- Closes a drone's motor pod from below, carries the speed controller and takes away its heat.
- Datum: centre of the cover's upper face; x along the arm.
- Pod: four metal feet, 8 mm wide, from radius 26.5 to 34.5 on the x and y axes. Each has an M3 thread at radius 30.5.
- Controller: flat metal base 52 mm across, with three M3 threads at radius 18, the first on +x. It stands on the upper face.
- A clear light ring, 78 outside and 70 inside, is bonded to the upper face.
- The turning motor above sucks cooling air through the pod. It must enter here and pass the controller's edge.
- The folded arm hangs close to a leg, so nothing should stand out below.
- Outdoors, light rain. Yearly need: 400.

Heat has to travel sideways, from the controller's base to four feet near the rim. That calls for a solid metal plate: 6061-T6, 3 mm, laser-cut and anodised black.

The disc is 76 mm across. This gives the light ring a bonding land 3 mm wide, from its 70 mm bore to the disc's edge.

Air enters through four tangential slots, 26 x 4 mm, on the diagonals between the feet. Their inner edges lie at radius 27.5, just outside the controller's 26 mm, so the air rises along its side. Together they open about 400 mm². The heat's straight paths to the feet remain uncut.

All seven screw holes are 3.4 mm and countersunk to 6.8 mm from below. The sinks are 1.7 mm deep, which leaves 1.3 mm of straight hole, and the heads lie flush.

CAD program (OpenSCAD, mm):

```openscad
// Pod cover. The origin is the centre of its lower face; the upper face, the brief's datum, lies at z = 3.

$fn = 180;

DECK = 3;
CLEAR_3 = 3.4;
VENT_W = 4;
POD_LUG_R = 30.5;
COVER_D = 76;
ESC_SCREW_R = 18;
VENT_L = 26;
SINK_D = 6.8;
eps = 0.01;

module ring_of(radius, count, start = 0) {
    for (k = [0 : count - 1])
        rotate(start + 360 * k / count) translate([radius, 0]) children();
}

// A clearance hole, countersunk from the lower face.
module drill(d, depth, sink) {
    rotate_extrude()
        polygon([
            [0, -eps],
            [sink / 2, -eps],
            [sink / 2, 0],
            [d / 2, (sink - d) / 2],
            [d / 2, depth + eps],
            [0, depth + eps]
        ]);
}

module vent_slot() {
    hull()
        for (side = [-1, 1])
            translate([0, side * (VENT_L - VENT_W) / 2]) circle(d = VENT_W);
}

// The turning bell draws air in through the slots, past the controller and the windings, and throws it out under its rim.
module pod_cover_blank() {
    difference() {
        circle(d = COVER_D);
        ring_of(POD_LUG_R - 1, 4, 45) vent_slot();
    }
}

module cover() {
    difference() {
        linear_extrude(DECK) pod_cover_blank();
        ring_of(POD_LUG_R, 4) drill(CLEAR_3, DECK, SINK_D);
        ring_of(ESC_SCREW_R, 3) drill(CLEAR_3, DECK, SINK_D);
    }
}

cover();
```
